Older users switch a soft toy on and off with this finger piece. It sits on the knob of a small slide switch and shows through a slot in a cover.

Heights are from the top of the switch's body; travel is along y.
- The knob is 2 x 2 mm and 4 mm high. It moves 2 mm, 1 mm each way from the slot's middle, and the switch has its own stops.
- The cover is white, and its outer face is at 3.2 mm. Its slot is 5.8 mm wide and 7 mm long in y.
- Round the slot, the cover's inside has a recess of 7.8 x 13.2 mm with its floor at 1.5 mm.
- The toy's control box rests on a rim at 5.7 mm; nothing may reach that height.
- The piece must not fall out, nor rub on the switch's body.
- Fluff must not find an open slot at either end of travel.
- 20,000 a year.

A grip with a flange behind the cover does both jobs: it can't fall out, and it closes the slot. The flange is 7 x 10.4 mm. With the knob at either end it still overlaps the slot by 0.7 mm lengthwise, and by 0.6 mm at the sides. It is 1.1 mm thick and runs 0.2 mm clear of the recess's floor.

The socket is 2.2 mm square and 3.8 mm deep, a little less than the knob's height. So under a finger the piece rests on the knob's top, and its foot is 0.2 mm off the switch's body.

A gap of 0.05 mm would be too little. A press on the grip's end, beyond the knob's edge, tips the piece, and the play allows 3°: the foot would meet the 8.6 mm long body at a tilt of about 1°, and rub there. With 0.2 mm under the flange and 0.2 mm over it, the flange's far end, 6.2 mm from that edge, meets the recess's floor at just under 2°. The foot's near end, 4.2 mm from the edge, has then dropped 0.14 mm and is still 0.06 mm off the body.

The grip is 5.3 x 4.3 mm at its top and has about 0.3 mm to spare at each end of the slot, so the switch's stops end the travel. Its top is at 5 mm: 1.8 mm proud of the cover for a fingertip, and 0.7 mm below the rim. Nothing holds it up on the knob, so when the box rests face down on its rim the piece sinks 0.2 mm, until the flange lies on the recess's floor. Its top is then at 5.2 mm, still 0.5 mm short of the rim. It is moulded in black ABS, which stands out on a white cover.

The model, in FreeCAD:

```python
"""Slider. z = 0 is its foot, which lies SLIDER_LIFT above the top of the switch's body."""

import math
import FreeCAD as App
import Part
from FreeCAD import Vector

SLIDER_TRAVEL = 2
SLIDER_GRIP = (5.4, 4.4)
SLIDER_FLANGE = 1.1
SLIDER_CAP = 1
SLIDER_PLAY = 0.2
SLIDER_FOOT = (SLIDER_GRIP[0] + 1.6, SLIDER_GRIP[1] + 2 * SLIDER_TRAVEL + 2)
SLIDER_LIFT = 0.2  # when the piece tips, its flange meets the cover before its foot meets the switch
SWITCH_KNOB = 2
KNOB_HIGH = 4


def blade(x, y, length, width, root, tip, draft=0.5):
    """A block for flange, grip or socket, length by width at its tip and, with draft, wider toward its root."""
    grow = 2 * abs(tip - root) * math.tan(math.radians(draft))
    wires = []
    for z, more in ((root, grow), (tip, 0)):
        dx, dy = (length + more) / 2, (width + more) / 2
        corners = [Vector(x + i * dx, y + j * dy, z) for i, j in ((-1, -1), (1, -1), (1, 1), (-1, 1), (-1, -1))]
        wires.append(Part.makePolygon(corners))
    return Part.makeLoft(wires, True, True)


socket = KNOB_HIGH - SLIDER_LIFT
slider = blade(0, 0, *SLIDER_FOOT, 0, SLIDER_FLANGE, 0)
slider = slider.fuse(blade(0, 0, SLIDER_GRIP[0] - 0.1, SLIDER_GRIP[1] - 0.1, SLIDER_FLANGE, socket + SLIDER_CAP, 1))
slider = slider.cut(blade(0, 0, SWITCH_KNOB + SLIDER_PLAY, SWITCH_KNOB + SLIDER_PLAY, 0, socket))

result = slider
Part.show(result)
```
